A satellite antenna with a built-in compass weighs 36 g and has to stand at least 60 mm above the power cables in a drone's arm, whose currents would disturb it and which lie up to 15 mm above the arm's axis. Measured up from the arm's axis, a socket of 8.2 mm bore has its floor at 23 mm and its mouth at 35 mm. The antenna brings its own sleeve of 8.04 mm bore, 11 mm deep, which starts 8 mm below the antenna's base. Both joints are glued, the cable runs outside, and the mast shakes with the motors outdoors; 60 a year.

A compass rules out steel, so the mast is a piece of 6061 tube, sawn to length, deburred and anodised. Tube of 7.94 mm (5/16 inch) fits the antenna's sleeve closely and leaves a glue line in the socket.

At 62 mm long it fills 12 mm of socket and 11 mm of sleeve, and brings the antenna's base to 82 mm above the axis and 67 mm above the cables, 7 mm more than asked. I don't go higher, because a longer mast sways more and is easier to knock.

The wall is 0.89 mm (0.035 inch), because 5/16 inch tube is normally stocked with that or with 0.049 inch, and not with a round 1 mm. It is ample. If the motors shook the antenna with 10 g, 3.5 N about 55 mm above the socket's mouth would bend the tube with 0.19 N m, on a section modulus of 31 mm³: 6 MPa. There are no holes, since the glue holds both ends and the cable stays outside.

The part in build123d (millimetres):

```python
"""Mast."""

from build123d import *

MAST_D = 7.938
MAST_WALL = 0.89  # 0.035 inch, a stock wall for 5/16 inch tube
MAST_L = 62
LOW = (Align.CENTER, Align.CENTER, Align.MIN)
CUT = Mode.SUBTRACT


def rod(d, z0, z1, at=((0, 0),), mode=Mode.ADD, on=Plane.XY):
    """Cylinders from z0 to z1 over the plane, in the part that is being built."""
    with Locations(*[on.location * Pos(x, y, z0) for x, y in at]):
        Cylinder(d / 2, z1 - z0, align=LOW, mode=mode)


with BuildPart() as mast:
    rod(MAST_D, 0, MAST_L)
    rod(MAST_D - 2 * MAST_WALL, 0, MAST_L, mode=CUT)

result = mast.part
```
